Two side plates carry the front idler of a rubber track on a sliding crossbar; all positions here are from the idler's axle centre. The crossbar is 92 mm wide and 10 mm thick, with its rear face 106 mm behind and its height from 22 to 72 mm below; the 20 mm axle reaches 49.5 mm each side of the middle, has collars ending at 46 mm, and is clamped by M10 bolts with 30 mm washers, and the wheel must come out forwards without stripping the fork. The slide backs up 65 mm over a beam whose top is 76 mm below and whose front end is 118 mm behind, the track's inner face passes at 62.5 mm, and each plate takes up to 7.7 kN, pulling rearward and 19 degrees down, in mud; 1,200 a year.

The wheel has to drop out, so each cheek has an open slot instead of a hole. The slot is 20.5 mm wide and rises forward at 25 degrees. The track's pull is then only 6 degrees off the slot's line and seats the axle on its floor.

A 4 mm S355 plate, laser cut, fits between the collar at 46 mm and the washer. It stands 0.5 mm proud of the axle's end, so the bolt clamps the plate and not just the axle. Bearing stress is 7,700 / (20 x 4) = 96 MPa.

The rear edge is 50 mm high and laps the crossbar's end for welding. The lower edge runs flat at 72 mm below the axle for about 57 mm, so the cheek passes 4 mm above the beam when the slide backs up. The nose is 60 mm across, which gives the washer a seat on both sides of the slot.

CAD program (CadQuery, mm):

```python
"""Fork cheek."""

import math
import cadquery as cq


def polar(centre, radius, angle):
    return centre[0] + radius * math.cos(math.radians(angle)), centre[1] + radius * math.sin(math.radians(angle))


PLATE = 4
AXLE_D = 20
FRONT_IDLER = (1086, 276)
FORK_RISE = 25
SLOT_W = AXLE_D + 0.5
TENSION_Z = 225
FORK_BASE_X = 980


def outline(points, t):
    """A flat piece from z = 0 through (x, y, radius) points; the radius rounds that corner."""
    part = cq.Workplane("XY").polyline([(x, y) for x, y, _ in points]).close().extrude(t)
    for x, y, radius in points:
        part = part.edges("|Z").edges(cq.selectors.NearestToPointSelector((x, y, t / 2))).fillet(radius)
    return part


def axle_slot(centre, angle, t):
    return cq.Workplane("XY").center(*polar(centre, 20, angle)).slot2D(40 + SLOT_W, SLOT_W, angle).extrude(t)


base, low, tip = FORK_BASE_X - FRONT_IDLER[0], TENSION_Z - 21 - FRONT_IDLER[1], polar((0, 0), 16, FORK_RISE)
cheek = [
    (base, low, 2),
    (-44, low, 10),
    (*polar(tip, 30, FORK_RISE - 90), 4),
    (*polar(tip, 30, FORK_RISE + 90), 4),
    (base + 12, -10, 8),
    (base, low + 50, 4),
]

result = outline(cheek, PLATE).cut(axle_slot((0, 0), FORK_RISE, PLATE))
```
